Marker lamps shine through the slanting end walls of an outdoor robot's base, close to the corners, and each needs a tinted window over it. Two of this hand go on every robot, 240 a year. Seen from above, the side wall and the slanting wall turn through 79° with an outer radius of 25 mm; from the point where their faces would meet, the lamp's opening is centred 80 mm along the slanting wall, and is 82 mm long and 14 mm high. The same strip has to mark the corner on the side wall over at least 90 mm. It sees sun, rain, brushes with cartons, and -20 to 60 °C.

The window must follow two flat walls and the bend between them, and survive knocks. Polycarbonate is tough and bends hot, so a flat strip is routed from 1.5 mm tinted sheet and bent over a form; a laser would scorch its edges. Plain polycarbonate yellows and turns brittle in the sun, so the sheet is a UV-protected grade, bent with a protected face outward. No mould is needed.

The inner radius is 25 mm, the same as the wall's, so the strip lies close round the corner. It is 24 mm high, which leaves 5 mm above and below the lamp's opening for the bond. There are no screw holes, from which cracks could start.

It runs 105 mm along the side. On the slanting wall it reaches 153 mm at its lower edge and 125 mm at its upper one, as the end is cut at a slant. The opening ends at 121 mm, so even the short edge covers it.

CAD program (CadQuery, mm):

```python
"""Left lens."""

import math
import cadquery as cq

BASE_X, BASE_Y, NOSE_X, NOSE_Y, BASE_CORNER = 402, 352, 444, 136, 25
FACET = math.degrees(math.atan2(NOSE_X - BASE_X, BASE_Y - NOSE_Y))  # the facets beside the nose lean back by this
LENS_H = 24
LENS_SIDE = 105
LENS_FRONT = 155
LENS_TIP = 28
LENS_T = 1.5


def polar(r, degrees):
    return r * math.cos(math.radians(degrees)), r * math.sin(math.radians(degrees))


along = cq.Vector(*polar(1, FACET - 90))
across = cq.Vector(*polar(1, FACET))
setback = BASE_CORNER * math.tan(math.radians(90 - FACET) / 2)  # from the sharp corner to the ends of the bend

bend_end = along * setback
front_end = along * LENS_FRONT
outer_front_end = front_end + across * LENS_T
outer_bend_end = bend_end + across * LENS_T

lens = (
    cq.Workplane("XY")
    .moveTo(-LENS_SIDE, 0)
    .lineTo(-setback, 0)
    .tangentArcPoint((bend_end.x, bend_end.y), relative=False)
    .lineTo(front_end.x, front_end.y)
    .lineTo(outer_front_end.x, outer_front_end.y)
    .lineTo(outer_bend_end.x, outer_bend_end.y)
    .tangentArcPoint((-setback, LENS_T), relative=False)
    .lineTo(-LENS_SIDE, LENS_T)
    .close()
    .extrude(LENS_H)
)

# the front end slopes back towards the top
tip = (
    cq.Workplane(cq.Plane(origin=(0, 0, 0), xDir=along, normal=across * -1))
    .polyline([
        (LENS_FRONT - 2, 0),
        (LENS_FRONT + 1, 0),
        (LENS_FRONT + 1, LENS_H),
        (LENS_FRONT - 2 - LENS_TIP, LENS_H),
    ])
    .close()
    .extrude(2 * LENS_T, both=True)
)

result = lens.cut(tip)
```
